This is the back and both flanks of the hollow column, 325 mm high, that carries a kiosk's torso. Datum: column foot, middle of the width, plane of the shins; y to the rear, z up.

- Flanks: outer faces 151 mm from the middle at the foot, leaning in 3 degrees each. Back: outer face at y = 122.
- The flanks' front edges finish flush with the front strips: y = -39 up to z = 45, y = -10 from z = 174 to 212, otherwise y = 0.
- Left flank, as y and height along the slope: 19 mm push button at 61, 292; network socket with a 15 x 17 neck at 61, 249, and M3 screws 16 either side; 16 mm power inlet at 68, 23.
- Back: a hand must reach inside. A 200 x 240 cover closes the opening, centred at z = 165, with M4 screws at ±92 across and ±112 up.
- Load: 60 N m at the foot, when the kiosk is pushed backward until it tips.
- 600 a year, indoors, wiped daily.

I make back and flanks from one laser-cut blank of 1.2 mm DC01 with two folds, so the rear corners have no seam to weld and dress. Strength hardly matters. The two flanks alone, 122 mm deep, give 2 x 1.2 x 122² / 6 = 6,000 mm³, so 60 N m makes about 10 MPa. The sheet only has to be stiff enough for hands and knocks.

The flanks are cut to the front strips' outline, toe and knee band included, so the strips close the column flush. The opening in the back is 164 x 204 mm, which leaves an 18 mm lap under the cover all round. Four 5.4 mm holes take pressed-in M4 nuts, as nobody can hold a nut behind the sheet. Button and inlet holes are 0.3 mm over size. The column is powder coated after welding, before button and inlet go in, as bare DC01 would rust under the daily wiping.

CAD program (FreeCAD, mm):

```python
"""Leg shell. Back and both outer sides."""

import math
import FreeCAD as App
import Part
from FreeCAD import Vector

THIN = 1.2
LEG_T = THIN
SEAM = 0.1  # fit-up gap at a weld
CLEAR = {2: 2.4, 3: 3.4, 4: 4.5, 5: 5.5, 6: 6.6, 8: 9}  # clearance holes, by screw
CLINCH = {3: (4.2, 6.3, 1.5), 4: (5.4, 7.9, 2), 5: (6.4, 8.7, 2), 6: (8.7, 11, 4)}  # hole, body, height


def square(u, v, centre=(0, 0)):
    """Four spots at +-u, +-v about a centre."""
    return [(centre[0] + i * u, centre[1] + j * v) for j in (-1, 1) for i in (-1, 1)]


def pair(u, v):
    """Two spots, left and right."""
    return [(-u, v), (u, v)]


def moved(spots, centre):
    return [(u + centre[0], v + centre[1]) for u, v in spots]


def tan(degrees):
    return math.tan(math.radians(degrees))


LEG_H = 325
LEG_HALF = 151
LEG_DEPTH = 122
LEG_LEAN = 3
TOE, TOE_H, KNEE, KNEE_LOW, KNEE_HIGH = 39, 45, 10, 174, 212
LEG_FRONT = [(-TOE, SEAM), (-TOE, TOE_H), (0, TOE_H), (0, KNEE_LOW), (-KNEE, KNEE_LOW), (-KNEE, KNEE_HIGH), (0, KNEE_HIGH), (0, LEG_H - SEAM)]
LEG_HATCH = (164, 204)
LEG_HATCH_Z = 165
LEG_COVER_SCREWS = square(92, 112)
BUTTON_AT = (61, 292)
PORT_AT = (61, 249)
INLET_AT = (68, 23)
BUTTON_D = 19
INLET_D = 16
PORT = (16, 18)
PORT_SCREWS = pair(16, 0)


def front(y):
    """The plane that looks forward at y; its axes are x and z."""
    return App.Placement(Vector(0, y, 0), App.Rotation(Vector(1, 0, 0), 90))


LEG_SIDE = App.Placement(
    Vector(LEG_HALF, 0, 0),
    App.Rotation(Vector(0, 1, 0), Vector(-tan(LEG_LEAN), 0, 1), Vector(1, 0, tan(LEG_LEAN)), "ZXY"),
)


def holes(plane, spots, d, reach=4):
    """Cutters for round holes through the wall that lies at the plane."""
    return [Part.makeCylinder(d / 2, 2 * reach, Vector(u, v, -reach)).transformed(plane.toMatrix()) for u, v in spots]


def windows(plane, spots, width, height, radius=2, reach=4):
    """Cutters for windows with round corners through the wall that lies at the plane."""
    cutters = []
    for u, v in spots:
        box = Part.makeBox(width, height, 2 * reach, Vector(u - width / 2, v - height / 2, -reach))
        box = box.makeFillet(radius, [e for e in box.Edges if e.BoundBox.ZLength > reach])
        cutters.append(box.transformed(plane.toMatrix()))
    return cutters


def leg_half(z, inset=0):
    return LEG_HALF - inset - z * tan(LEG_LEAN)


def leg_taper(inset, rear):
    """The room between the two leaning sides, up to the rear face."""
    corners = [(-leg_half(0, inset), 0), (leg_half(0, inset), 0), (leg_half(LEG_H, inset), LEG_H), (-leg_half(LEG_H, inset), LEG_H)]
    points = [Vector(x, rear, z) for x, z in corners]
    face = Part.Face(Part.makePolygon(points + points[:1]))
    taper = face.extrude(Vector(0, -(rear + 2 * TOE), 0))
    edges = [e for e in taper.Edges if e.CenterOfMass.y > rear - 0.01 and e.BoundBox.ZLength > 1]
    return taper.makeFillet(2 * LEG_T - inset, edges)


def leg_profile(rear, half):
    """A leg from the side, with toe and knee band, as a solid to +-half."""
    out, inside = 2 * LEG_T, LEG_T
    corners = [*LEG_FRONT, (rear, LEG_H - SEAM), (rear, SEAM)]
    points = [Vector(-half, y, z) for y, z in corners]
    leg = Part.Face(Part.makePolygon(points + points[:1])).extrude(Vector(2 * half, 0, 0))
    for (y, z), radius in zip(corners, (0, out, inside, inside, out, out, inside)):
        if radius:
            edges = [e for e in leg.Edges if e.CenterOfMass.distanceToPoint(Vector(0, y, z)) < 0.01]
            leg = leg.makeFillet(radius, edges)
    return leg


back = front(LEG_DEPTH)
shell = leg_taper(0, LEG_DEPTH)
shell = shell.cut(leg_taper(LEG_T, LEG_DEPTH - LEG_T))
shell = shell.common(leg_profile(LEG_DEPTH + 1, LEG_HALF + 1))
cutters = windows(back, [(0, LEG_HATCH_Z)], *LEG_HATCH, 10)
cutters += holes(back, moved(LEG_COVER_SCREWS, (0, LEG_HATCH_Z)), CLINCH[4][0])
cutters += holes(LEG_SIDE, [BUTTON_AT], BUTTON_D + 0.3)
cutters += holes(LEG_SIDE, [INLET_AT], INLET_D + 0.3)
cutters += windows(LEG_SIDE, [PORT_AT], *PORT, 1)
cutters += holes(LEG_SIDE, moved(PORT_SCREWS, PORT_AT), CLEAR[3])
shell = shell.cut(cutters).removeSplitter()

result = shell
Part.show(result)
```
